The lid over a robot's dust bin must swing up by 100 degrees and stay open, with no hinge to be seen from above. Two of these carry it.

From the hinge axis, in mm, with the lid shut:

1. A fixed front panel lies over the axis, its underside 4.3 up and its top 6.5 up. It ends 8.25 behind the axis; the lid begins 0.5 further on, at the same height. From 0.5 below its top the lid's edge slopes back, by 1.5 at the underside, so that it swings clear of the panel.
2. The lid is ABS. Its underside has a key 2 wide, 18 long and 1 high, centred 22 behind the axis.
3. The shell's deck has its top 1 above the axis. It has an opening 18.5 wide for the part, from 4.5 before the axis to 15.5 behind it, and bearing slots 3.8 wide, open at the top, that reach 12.3 to each side of its middle. Ribs under the panel keep the pins down in them. Below, the wheel's housing comes within 15.1 of the axis.
4. The panel's edge may serve as the stop.
5. A careless push of 10 N on the open lid's edge, 200 from the axis, is shared by the two.
6. 100,000 a year.

The axis lies under the panel and the lid begins behind it, so the arm has to reach round the panel's edge. That gives a goose neck: a curved band between radii of 11.2 and 14.6 mm, which swings past the edge without touching it.

A straight spoke joins the band to the pivot. It is angled so that after 100 degrees it meets the panel's lower edge, and the lid stops there, leaning past upright.

The push puts 10 x 200 / 2 = 1,000 N mm into each arm. The band is 3.4 mm thick and 18 wide, so it sees about 29 MPa. The thinner foot sees up to 37 where its joint with the lid has yet to take a share. ABS yields near 40 and would leave a thin margin, so the arm is moulded in PC, which yields near 60.

The band's outside meets the foot's underside in an inside corner, on the side that the push puts in tension. The foot carries 5 x 185 = 925 N mm there, or 34 MPa. A sharp corner would at least double that, to about 70, and the arm could crack even in PC. So the corner has a radius of 1.2 mm, which lowers the factor to about 1.6 and the peak to 55: too much for ABS, and 5 below the yield of PC. A radius of 1.5 would take off only 3 more, and would come within 0.16 mm of the edge of the deck's opening, where the pins alone have 0.1 of play; 1.2 leaves 0.25.

The foot is 3 mm thick and 19.4 long. A groove takes the lid's key and sets the arm's place fore and aft; it is open at both ends, so the welding jig sets the arm sideways. PC on ABS can be welded. The 3.6 mm pivot pins are moulded on. The mould parts in the middle plane.

The part in CadQuery (millimetres):

```python
"""Hinge arm, of PC. A goose neck about the hinge's axis, drawn with the lid shut: x runs to the rear, y up, and z along the axis from the arm's middle."""

import math
import cadquery as cq


def polar(radius, angle, about=(0, 0)):
    return about[0] + radius * math.cos(math.radians(angle)), about[1] + radius * math.sin(math.radians(angle))


WALL = 2.2
DRAFT = 0.6
TOP_Z = 74.5
UNDER_TOP = TOP_Z - WALL
TURRET_X = -58.5
SEAM = 0.5
HINGE_X = -67
HINGE_Z = 68
HINGE_W = 18
HINGE_PIN = 3.6
LID_OPEN = 100
HINGE_KEY_X = -45

inner, outer, foot, reach = 11.2, 14.6, UNDER_TOP - HINGE_Z, TURRET_X - SEAM / 2 - HINGE_X
spoke = math.degrees(math.atan2(foot, reach) - math.asin((outer - inner) / 2 / math.hypot(foot, reach))) - LID_OPEN

# a push on the open lid puts the corner under the foot in tension, so it is rounded
round_r = 1.2
round_y = foot - 3 - round_r
round_at = (math.sqrt((outer + round_r) ** 2 - round_y**2), round_y)
round_angle = math.degrees(math.asin(round_y / (outer + round_r)))
neck_top = foot - 0.5
inner_end = math.degrees(math.asin(neck_top / inner))

neck = (
    cq.Workplane("XY")
    .moveTo(*polar(inner, spoke))
    .lineTo(*polar(outer, spoke))
    .threePointArc(polar(outer, (spoke + round_angle) / 2), polar(outer, round_angle))
    .threePointArc(polar(round_r, (270 + round_angle) / 2, round_at), (round_at[0], foot - 3))
    .lineTo(31, foot - 3)
    .lineTo(31, neck_top)
    .lineTo(*polar(inner, inner_end))
    .threePointArc(polar(inner, (spoke + inner_end) / 2), polar(inner, spoke))
    .close()
    .extrude(HINGE_W / 2, taper=DRAFT)
)
foot_plate = (
    cq.Workplane("XY")
    .center((11.6 + 31) / 2, foot - 1.5)
    .rect(31 - 11.6, 3)
    .extrude(HINGE_W / 2, taper=DRAFT)
)
web = (
    cq.Workplane("XY")
    .center(*polar((outer - 1.9) / 2, spoke))
    .slot2D(outer - 1.9 + outer - inner, outer - inner, spoke)
    .extrude(HINGE_W / 2, taper=DRAFT)
)
boss = cq.Workplane("XY").circle((HINGE_PIN + 1.2) / 2).extrude(HINGE_W / 2, taper=DRAFT)
pin = cq.Workplane("XY", origin=(0, 0, HINGE_W / 2)).circle(HINGE_PIN / 2).extrude(3, taper=DRAFT)

# the key's notch widens towards the arm's side
flare = 2 * HINGE_W / 2 * math.tan(math.radians(DRAFT))
notch = (
    cq.Workplane("XY", origin=(HINGE_KEY_X - HINGE_X, foot, HINGE_W / 2))
    .rect(2.1 + flare, 2.2 + flare)
    .extrude(-HINGE_W / 2, taper=DRAFT)
)

half = neck.union(foot_plate).union(web).union(boss).cut(notch).union(pin)
result = half.mirror("XY", union=True)
```
